- Lower half of a folding quadcopter's body; 50,000 a year.
- Datum: floor under the body's middle; x to the right as you face the nose, y to the tail, z up.
- Upper shell meets it at z = 46 ahead of y = -12, sloping to z = 16 behind y = 12. Its 1.7 mm screws enter from below at (±13, -50), (±13, 56) and on the four arm axes.
- Arm axes: (±32, -34.5) at level z = 46 and (±32, 34.5) at z = 16. Each arm turns 119° on a hollow 10.3 mm journal that ends 5.8 mm below its level; leads come down through it. Near the hinge the arm's beam is 11.4 mm wide and reaches 4 mm below its level.
- Each arm's root, 8.2 mm in radius, has a notch at 199° both open and folded, 7.65 mm from the axis at its seat. The shell must click into it and let go at about 1.5 N, 98.5 mm out.
- The open arm has a stop face at 72.5°, 7.8 to 9.6 mm from the axis; 20 N, 98.5 mm out, may push it there. Angles run from x for the rear right arm, mirrored for the others.
- An equipment tray rests at z = 47.4 on the four body screws.
- A battery pack 12.8 mm wide slides in along y, its underside at z = 12.8, until its nose is at y = -14. Its tail end, from y = 64.8, is 18.6 mm wide and reaches down to z = 12; a fingertip must get at the pull tab under it from ahead.
- Video board: underside at z = 12.6, 1.4 mm screws at (±13.5, -42.5) and (±13.5, -21.5). Below it an 8 x 8 mm camera looks down at (0, -32). The front camera tilts on 4 mm trunnions at y = -69.5, z = 34. Its body is 23.3 mm wide, and a 1 mm rubber ring on each trunnion rubs on the shell. Stops at its back meet the shell about 11.7 mm behind the axis, level and tilted by 45°; a 9.5 mm wide flex leaves there too.
- Dry use, 5 to 40 °C, hard landings.

Everything here can be drawn up or down, so I mould it in ABS without a slide. The skin is 1.2 mm.

Four round lugs carry the arms. Each has a bearing ring bored 10.5 mm, 0.2 mm over the journal, with a gap through which leads can leave the hollow. At the open stop the wall is 2 mm thick and ribbed to that ring, since up to 20 x 98.5/8.7 = 226 N arrive there.

The click comes from a finger moulded in one with the shell, which saves a spring. It is 9 mm wide, tapers from 1.9 to 1.3 mm and is free over about 11 mm. I estimate 14 N/mm, to be tested. Its nose has 35° flanks so that the arm can push it aside. A straight blade of the mould forms the nose's underside and leaves a small window in the lug's floor. 

The body screws sit deep, so hollow posts rise from the belly to z = 47.4. Their 3.6 mm wells guide screw and driver, and their tops carry the tray. Two narrow rails at z = 12.7 carry the pack.

The model, in FreeCAD:

```python
"""Lower shell."""

import math
import FreeCAD as App
import Part
from FreeCAD import Vector

DRAFT = 1.0
RIB_DRAFT = 0.6
LEAD_IN = 0.3
SLOPE = math.tan(math.radians(DRAFT))
PIVOT_X, PIVOT_Y = 32, 34.5
FRONT_Z, REAR_Z = 46, 16  # the levels of the two pairs of arms, and of the shells' seam beside them
ARM_ANGLE = 30
FOLD = 119
CORNERS = {"rear right": (1, 1), "rear left": (-1, 1), "front left": (-1, -1), "front right": (1, -1)}
HULL = [(-86, 19.9, 53.4), (-68, 20.9, 55.6), (-50, 21.8, 57.0), (-32, 22.7, 57.9), (-14, 23.3, 58.4),
        (4, 23.0, 58.5), (22, 22.3, 58.3), (40, 21.7, 57.9), (59, 21.0, 57.1), (79, 19.8, 55.6)]
NOSE_Y, TAIL_Y, BELLY_Z, SEAM_KNEE = -83.2, 74.4, 6, 12
WALL = 1.2
BILGE_W, BILGE_H = 4, 5
CHIN_Z, CHIN_BACK = 34, 9
CHEEK = [(23.8, -42), (22.7, -58), (19.6, -79)]
POSTS = [(sx * 13, y) for y in (-50, 56) for sx in (-1, 1)]
VENTS = [(sx * x, y) for y in (-32, 8) for x in (8.2, 10.8) for sx in (-1, 1)]
TAB_Y, TAB_X = 48, 20.05  # ribs that line up the two flanks
SCOOP_Y, SCOOP_R = 57, 4  # room for a fingertip ahead of the pack's pull tab
LUG_R, LUG_ANGLE, LUG_L, LUG_BOTTOM, LUG_CHAMFER = 9.7, 37.5, 25, -9.2, 1.3
BLEND_AT, BLEND_R = 3, 2.5  # of each rear lug into the flank
ROOT_H = 4
COVER_ROOT_R = 7.4
PLAY = 0.15
JOURNAL_D = 10.3
PIVOT_END = -1
PIVOT_PLAY = 0.2
STOP_ANGLE = 42.5
WIRE_GAP_ANGLE = 255
FORK_AT, FORK_ASIDE, FORK_GAP, FORK_TOP = 13, 6, 1.5, -4.6  # the fork in the lug keeps the leads in the ring's gap while the arm goes in
DETENT_ANGLE, DETENT_R, DETENT_RAMP, DETENT_PRELOAD = 199, 7.65, 35, 0.35  # the finger is drawn as moulded, its nose DETENT_PRELOAD past its seat in the arm's notch
FINGER_R, FINGER_T, FINGER_TIP_T, FINGER_W, FINGER_TOP, NOSE_H = 8.45, 1.9, 1.3, 9, 3.9, 2.2
FINGER_PAD, FINGER_PAD_H = [(20.4, 36.4), (20.4, 33.4), (21.8, 33.4), (21.8, 26.5), (25, 26.5), (28.4, 27.8), (24.4, 39.3)], 0.8  # floor and flank are thicker at its root
SHELL_SCREW = (1.7, 6)
SMALL_SCREW = (1.4, 5)
WELL_D = 3.6
SMALL_BOSS_D = 3.2
ARM_W = 11.4
PACK_Z = 29.5
PACK_NOSE_Y = -14
PACK_L = 80
PACK_W = 12.8
PACK_H = 33.4
PACK_TAIL_T = 1.2
PACK_FLOOR = PACK_Z - PACK_H / 2 - 0.1  # the rails that it slides on
PACK_CAP_W = 18.6
DECK_Z = 47.4
VIDEO_Y = -32
VIDEO_Z = 12.6
VIDEO_HOLES = [(sx * 13.5, sy * 10.5) for sx in (-1, 1) for sy in (-1, 1)]
CAMERA_Y = -69.5
CAMERA_Z = 34
TRUNNION_D = 4
TRUNNION_END = 14
BAY_HALF, BAY_BACK, TAIL_BAY_HALF = 12.2, -58.1, PACK_CAP_W / 2 + 0.3
FLEX_WAY = 10.4
DOWN_MODULE = (8, 3, 5, 1.8)


def outline(nodes):
    """A closed wire through nodes: (point, middle of the arc to the next point, or None for a line)."""
    edges = []
    for (a, middle), (b, _) in zip(nodes, nodes[1:] + nodes[:1]):
        curve = Part.Arc(a, middle, b) if middle else Part.LineSegment(a, b)
        edges.append(curve.toShape())
    return Part.Wire(edges)


def section(corners, z, inset=0):
    """The wire of a plan at z, moved inward by inset; its corners are (x, y, radius)."""
    ring = [(Vector(x, y, z), r) for x, y, r in corners]
    if sum(a.x * b.y - b.x * a.y for (a, _), (b, _) in zip(ring, ring[1:] + ring[:1])) < 0:
        ring.reverse()
    nodes = []
    for i, (p, r) in enumerate(ring):
        before = p - ring[i - 1][0]
        after = ring[(i + 1) % len(ring)][0] - p
        before.normalize()
        after.normalize()
        bend = before.cross(after).z / (1 + before.dot(after))  # tangent of half the turn
        corner = p + Vector(-before.y, before.x, 0) * inset - before * (inset * bend)
        if r:
            r -= inset if bend > 0 else -inset
            inward = after - before
            inward.normalize()
            nodes.append((corner - before * (r * abs(bend)), corner + inward * (r * (math.hypot(1, bend) - 1))))
            nodes.append((corner + after * (r * abs(bend)), None))
        else:
            nodes.append((corner, None))
    return outline(nodes)


def drafted(corners, z0, z1, taper=DRAFT, inset=0):
    """Extrudes a plan from z0 to z1, where it is smaller by its draft."""
    shrink = abs(z1 - z0) * math.tan(math.radians(taper))
    return Part.makeLoft([section(corners, z0, inset), section(corners, z1, inset + shrink)], True, True)


def posts(points, d, z0, z1, taper=DRAFT):
    """Round posts or holes, d across at z0, that narrow toward z1."""
    h, way = abs(z1 - z0), Vector(0, 0, z1 - z0)
    tip = d / 2 - h * math.tan(math.radians(taper))
    if taper:
        return [Part.makeCone(d / 2, tip, h, Vector(x, y, z0), way) for x, y in points]
    return [Part.makeCylinder(d / 2, h, Vector(x, y, z0), way) for x, y in points]


def pilots(points, screw, z0, z1):
    """Cored holes for thread-forming screws that enter at z0, with a lead-in; they are 0.8 of the screw."""
    return (posts(points, 0.8 * screw[0], z0, z1, 0)
            + posts(points, 0.8 * screw[0] + 0.3, z0, z0 + math.copysign(0.25, z1 - z0), 40))


def plan(points, r=0):
    return [(x, y, r) for x, y in points]


def oblong(x0, x1, y0, y1, r=0):
    return plan([(x0, y0), (x1, y0), (x1, y1), (x0, y1)], r)


def centred(w, h, r=0, x=0, y=0):
    return oblong(x - w / 2, x + w / 2, y - h / 2, y + h / 2, r)


def polar(r, angle, aside=0, centre=(0, 0)):
    c, s = math.cos(math.radians(angle)), math.sin(math.radians(angle))
    return centre[0] + r * c - aside * s, centre[1] + r * s + aside * c


def across(points, half):
    """A side view (y, z), extruded to both sides."""
    wire = Part.makePolygon([Vector(-half, y, z) for y, z in points + points[:1]])
    return Part.Face(wire).extrude(Vector(2 * half, 0, 0))


def level(corner):
    return REAR_Z if corner[1] > 0 else FRONT_Z


def lug_point(corner, r=0, angle=0, aside=0):
    """A point beside a pivot; angles are those of the rear right one, mirrored for the others."""
    x, y = polar(r, angle, aside, (PIVOT_X, PIVOT_Y))
    return corner[0] * x, corner[1] * y


def seam_z(y):
    return REAR_Z + (FRONT_Z - REAR_Z) * min(max((SEAM_KNEE - y) / (2 * SEAM_KNEE), 0), 1)


def beyond_seam():
    """All that lies below the stepped seam."""
    return across([(-150, FRONT_Z), (-SEAM_KNEE, FRONT_Z), (SEAM_KNEE, REAR_Z), (150, REAR_Z), (150, -150), (-150, -150)], 100)


def belly_section(y, half, inset):
    flank = lambda z: half - inset - (seam_z(y) - z) * SLOPE
    knee = BELLY_Z + BILGE_H + 0.35 * inset
    side = [(flank(50), 50), (flank(knee), knee), (flank(knee) - 1.4 * BILGE_W, knee - 1.4 * BILGE_H)]
    points = [Vector(x, y, z) for x, z in side] + [Vector(-x, y, z) for x, z in side[::-1]]
    return Part.makePolygon(points + points[:1])


def end_plan(nose):
    """The blunt nose or the round tail, seen from above."""
    if nose:
        half = [(18.6, NOSE_Y + 1, 3.5), (26, -58, 0), (26, 30, 0)]
    else:
        half = [(12, TAIL_Y, 16), (26, 57.5, 0), (26, -30, 0)]
    return half + [(-x, y, r) for x, y, r in half[::-1]] + ([(0, NOSE_Y, 120)] if nose else [])


def cheeks(inset):
    """The bulge of both flanks beside the camera, bounded by two wide cones."""
    circle = Part.Arc(*(Vector(x, y, 0) for x, y in CHEEK)).toShape().Curve
    z0, z1 = FRONT_Z + 1, BELLY_Z + BILGE_H + 3
    body = drafted(oblong(-30, 30, CHEEK[-1][1], CHEEK[0][1]), z0, z1, 4.5, inset)
    for sx in (-1, 1):
        body = body.common(posts([(sx * circle.Center.x, circle.Center.y)], 2 * (circle.Radius - inset), z0, z1, 4.5)[0])
    return body


def ends(inset):
    """What trims the nose and the tail of the lower shell."""
    nose, tail = [drafted(end_plan(nose), z + 2, BELLY_Z + inset, inset=inset - 2 * SLOPE)
                  for nose, z in ((True, FRONT_Z), (False, REAR_Z))]
    return nose.fuse(tail).removeSplitter()


def lug_outline(corner, half, z, blend):
    """A lug's plan at z, half its width from its axis; its inner end is buried in the hull."""
    at = lambda along, aside: Vector(*lug_point(corner, along, LUG_ANGLE, aside), z)
    angle, end = math.radians(LUG_ANGLE), -LUG_L + LUG_R - 6
    nodes = [(at(0, -half), at(half, 0)), (at(0, half), None)]
    if blend:
        centre = at(-BLEND_AT, LUG_R + SLOPE + BLEND_R)
        r = LUG_R + SLOPE + BLEND_R - half
        x, y = polar(r, LUG_ANGLE / 2 - 90)
        low, inner = centre.y - r, corner[0] * (PIVOT_X - 16)
        nodes += [(at(-BLEND_AT, half), centre + Vector(corner[0] * x, y, 0)),
                  (Vector(centre.x, low, z), None),
                  (Vector(inner, low, z), None),
                  (at((half * math.sin(angle) - 16) / math.cos(angle), half), None)]
    diagonal = half * math.sqrt(0.5)
    nodes += [(at(end - half, half), None),
              (at(end - half, 0), at(end - diagonal, -diagonal)),
              (at(end, -half), None)]
    return outline(nodes)


def lug(corner, inset):
    top, bottom = level(corner) + 1, level(corner) + LUG_BOTTOM + inset
    size = LUG_CHAMFER - 0.6 * inset
    half = lambda z: LUG_R - inset + SLOPE - (top - z) * SLOPE
    blend = corner[1] > 0 and not inset
    sections = [(half(top), top), (half(bottom + size), bottom + size), (half(bottom) - size, bottom)]
    return Part.makeLoft([lug_outline(corner, w, z, blend) for w, z in sections], True, True)


def lower_skin(inset):
    """The lower shell's outside, or a body so far inside it; it runs on above the seam."""
    skin = Part.makeLoft([belly_section(y, half, inset) for y, half, _ in HULL], True, False, False, 8)
    skin = skin.fuse(cheeks(inset - 0.07))
    skin = skin.common(ends(inset))
    chin = NOSE_Y + 1.05 * inset
    skin = skin.cut(across([(chin - CHIN_BACK, 2 * CHIN_Z - BELLY_Z), (chin + 1.2 * CHIN_BACK, BELLY_Z - 0.2 * (CHIN_Z - BELLY_Z)), (-100, 0)], 30))
    # bays for the camera and for the pack's cap
    skin = skin.cut(drafted(oblong(-BAY_HALF - inset, BAY_HALF + inset, -95, BAY_BACK + inset), FRONT_Z + 3, 0, -DRAFT))
    skin = skin.cut(drafted(oblong(-TAIL_BAY_HALF - inset, TAIL_BAY_HALF + inset, PACK_NOSE_Y + PACK_L - PACK_TAIL_T - 0.15 - inset, 90), REAR_Z + 3, 0, -DRAFT))
    skin = skin.cut(drafted(oblong(-PACK_W / 2 - 0.2 - inset, PACK_W / 2 + 0.2 + inset, SCOOP_Y - inset, 90, SCOOP_R + inset), REAR_Z + 3, 0, -DRAFT))
    return skin.fuse([lug(c, inset) for c in CORNERS.values()])


def arm_window(corner):
    """The room that an arm sweeps in its lug; its two edges are the hinge's stops."""
    half, shut = ARM_W / 2 + SLOPE + 0.02, ARM_ANGLE - FOLD
    fan = [(0, ARM_ANGLE, half), (half / math.tan(math.radians(STOP_ANGLE)), ARM_ANGLE, half), (16, ARM_ANGLE + STOP_ANGLE, SLOPE + 0.02), (24, ARM_ANGLE, 0),
           (24, ARM_ANGLE - FOLD / 2, 0), (20, shut, -half), (0, shut, -half)]
    return drafted(plan([lug_point(corner, *p) for p in fan]), level(corner) + 1, level(corner) - (ROOT_H + PLAY))


def bay_notches():
    """Slots for the camera's trunnions and flex, and the mouth of the pack's tunnel."""
    r, end = TRUNNION_D / 2 + 0.1, TRUNNION_END + 0.3
    trunnions = outline([(Vector(-end, CAMERA_Y - r, CAMERA_Z), Vector(-end, CAMERA_Y, CAMERA_Z - r)),
                         (Vector(-end, CAMERA_Y + r, CAMERA_Z), None),
                         (Vector(-end, CAMERA_Y + r + 0.3, FRONT_Z + 1), None),
                         (Vector(-end, CAMERA_Y - r - 0.3, FRONT_Z + 1), None)])
    notches = Part.Face(trunnions).extrude(Vector(2 * end, 0, 0))
    notches = notches.cut(drafted(centred(BAY_HALF * 2 - 1, 8, y=CAMERA_Y), CAMERA_Z - 4, FRONT_Z + 2, 0))
    flex = drafted(centred(FLEX_WAY, 3, y=BAY_BACK + 0.9), CAMERA_Z - 7, FRONT_Z + 1, -DRAFT)
    tunnel = drafted(oblong(-PACK_W / 2 - 0.4, PACK_W / 2 + 0.4, SCOOP_Y - 2, PACK_NOSE_Y + PACK_L - 0.5), PACK_FLOOR - 0.1, REAR_Z + 1, -DRAFT)
    return notches.fuse([flex, tunnel])


def screw_wells(grow=0):
    """The wells in which the eight shell screws are driven from below, or the posts around them."""
    wells = posts(POSTS, WELL_D + 2 * grow, DECK_Z - 1 + grow, BELLY_Z - 1 + 1.5 * grow, -RIB_DRAFT)
    for c in CORNERS.values():
        wells += posts([lug_point(c)], WELL_D + 2 * grow, level(c) + PIVOT_END - 1 + grow, level(c) + LUG_BOTTOM - 1 + 1.5 * grow, -RIB_DRAFT)
    return wells


def detent_tooth(seat, base):
    """The nose of the finger: (radius, aside) points."""
    half = lambda r: 0.22 + (r - seat) / math.tan(math.radians(DETENT_RAMP))
    return [(r, s * half(r)) for r, s in ((seat, -1), (seat, 1), (base, 1), (base, -1))]


def detent_window(corner):
    """The blade of the mould that comes through the lug's floor and forms the underside of the nose."""
    half = detent_tooth(DETENT_R - DETENT_PRELOAD, FINGER_R + 0.15)[2][1] + 0.2
    corners = [(r, s * half) for r, s in ((DETENT_R - 0.7, -1), (FINGER_R + 0.15, -1), (FINGER_R + 0.15, 1), (DETENT_R - 0.7, 1))]
    return drafted(plan([lug_point(corner, r, DETENT_ANGLE, s) for r, s in corners]), level(corner) + FINGER_TOP - NOSE_H, level(corner) + LUG_BOTTOM - 1, -RIB_DRAFT)


def hinge_seat(corner):
    """The journal's bearing ring with its gap and fork for the wires, the buttress behind the open stop, and the detent finger."""
    z, floor = level(corner), level(corner) + LUG_BOTTOM + WALL - 0.3
    pivot = lug_point(corner)
    radial = lambda corners, angle=DETENT_ANGLE: plan([lug_point(corner, r, angle, s) for r, s in corners])
    strip = lambda r0, r1, s0, s1, angle=DETENT_ANGLE: radial([(r0, s0), (r0, s1), (r1, s1), (r1, s0)], angle)
    pads = []
    for s0, s1 in ((FORK_ASIDE - FORK_GAP / 2 - 1.6, FORK_ASIDE - FORK_GAP / 2), (FORK_ASIDE + FORK_GAP / 2, LUG_R)):
        pads.append(drafted(strip(FORK_AT - 0.55, FORK_AT + 0.55, s0, s1, LUG_ANGLE + 180), floor, z + FORK_TOP))
    stop = ARM_ANGLE + STOP_ANGLE
    wedge = plan([pivot, lug_point(corner, 20, stop - 8), lug_point(corner, 20, LUG_ANGLE + 90)])
    buttress = drafted(wedge, floor, z - 0.3, RIB_DRAFT)
    buttress = buttress.cut(posts([pivot], 2 * (COVER_ROOT_R + 0.25), floor, z - 0.3, -RIB_DRAFT))
    pads.append(drafted(strip(JOURNAL_D / 2 + 0.6, LUG_R, -0.7, 0.7, stop - 4), floor, z - ROOT_H - PLAY))
    pad = buttress.fuse(pads).common(lug(corner, WALL / 2)).cut(arm_window(corner))

    seat = pad.fuse(posts([pivot], JOURNAL_D + 2.5, z - ROOT_H - PLAY, floor, -DRAFT))
    seat = seat.cut(posts([pivot], JOURNAL_D + PIVOT_PLAY, z - ROOT_H - PLAY, floor, RIB_DRAFT))
    seat = seat.cut(posts([pivot], JOURNAL_D + PIVOT_PLAY + 2 * LEAD_IN, z - ROOT_H - PLAY, z - ROOT_H - PLAY - 2 * LEAD_IN, 45))
    seat = seat.cut(drafted(strip(2, 8, -2.4, 2.4, WIRE_GAP_ANGLE), floor, z, -DRAFT))
    # the finger tapers, which evens out its stress; the nose's sloping top lets the arm's root in
    top, half, lean = z + FINGER_TOP, FINGER_W / 2, 0.13
    finger = Part.makeLoft([section(strip(FINGER_R, FINGER_R + FINGER_T, -half, half), floor),
                            section(strip(FINGER_R + lean, FINGER_R + lean + FINGER_TIP_T, lean - half, half - lean), top)], True, True)
    nose = lambda back, height: section(radial(detent_tooth(DETENT_R - DETENT_PRELOAD + back, FINGER_R + 0.3)), height)
    tooth = Part.makeLoft([nose(0, top - NOSE_H), nose(0.03, top - 0.5), nose(0.5, top)], True, True)
    return seat.fuse([finger, tooth])


floor = BELLY_Z + WALL - 0.3
video = [(x, y + VIDEO_Y) for x, y in VIDEO_HOLES]

tabs = []
for c in CORNERS.values():
    tabs.append(drafted(plan([(c[0] * x, c[1] * y) for x, y in FINGER_PAD]), level(c) + LUG_BOTTOM + WALL + FINGER_PAD_H, BELLY_Z, -DRAFT))
for sx in (-1, 1):
    tabs.append(drafted(oblong(sx * (TAB_X - 3), sx * 23, TAB_Y - 0.55, TAB_Y + 0.55), floor, REAR_Z - 0.2, RIB_DRAFT))
tabs = tabs[0].fuse(tabs[1:]).common(lower_skin(WALL / 2))
tabs = tabs.fuse([drafted(oblong(sx * (TAB_X - 2.8), sx * TAB_X, TAB_Y - 0.45, TAB_Y + 0.45), REAR_Z - 0.2, REAR_Z + 2, 0) for sx in (-1, 1)])

ramp = across([(SCOOP_Y - 4, PACK_FLOOR), (SCOOP_Y, PACK_FLOOR - 0.4), (SCOOP_Y, PACK_FLOOR)], 6)
rails = [drafted(oblong(sx * 3, sx * 4, PACK_NOSE_Y + 2, SCOOP_Y - 0.5), floor, PACK_FLOOR, RIB_DRAFT).cut(ramp) for sx in (-1, 1)]

shell = lower_skin(0).common(beyond_seam())
shell = shell.cut([lower_skin(WALL), bay_notches()] + [arm_window(c) for c in CORNERS.values()])
shell = shell.fuse([tabs] + rails)
shell = shell.fuse(screw_wells(1))
for c in CORNERS.values():
    shell = shell.fuse(hinge_seat(c))
    shell = shell.cut(detent_window(c))
shell = shell.fuse(posts(video, SMALL_BOSS_D, VIDEO_Z, floor, -DRAFT))
shell = shell.cut(pilots(video, SMALL_SCREW, VIDEO_Z, BELLY_Z + WALL))

# pocket and window of the downward camera
shell = shell.fuse(drafted(centred(DOWN_MODULE[0] + 2.2, DOWN_MODULE[0] + 2.2, 1, y=VIDEO_Y), floor, floor + 2.6))
shell = shell.cut(drafted(centred(DOWN_MODULE[0] + 0.2, DOWN_MODULE[0] + 0.2, y=VIDEO_Y), floor + 1.1, floor + 3, -DRAFT))
shell = shell.cut(posts([(0, VIDEO_Y)], DOWN_MODULE[2] + 0.1, BELLY_Z - 1, floor + 2, 0))

shell = shell.cut(screw_wells())
holes = posts(POSTS, SHELL_SCREW[0] + 0.2, DECK_Z - 2, DECK_Z + 1, 0)
for c in CORNERS.values():
    holes += posts([lug_point(c)], SHELL_SCREW[0] + 0.2, level(c) + PIVOT_END - 2, level(c), 0)
shell = shell.cut(holes)

vents = []
for x, y in VENTS:
    r, reach, z = 1.3 / 2, (13 - 1.3) / 2, BELLY_Z - 1
    vent = outline([(Vector(x + r, y - reach, z), None),
                    (Vector(x + r, y + reach, z), Vector(x, y + reach + r, z)),
                    (Vector(x - r, y + reach, z), None),
                    (Vector(x - r, y - reach, z), Vector(x, y - reach - r, z))])
    vents.append(Part.Face(vent).extrude(Vector(0, 0, WALL + 1.2)))
shell = shell.cut(vents)

result = shell.removeSplitter()
Part.show(result)
```
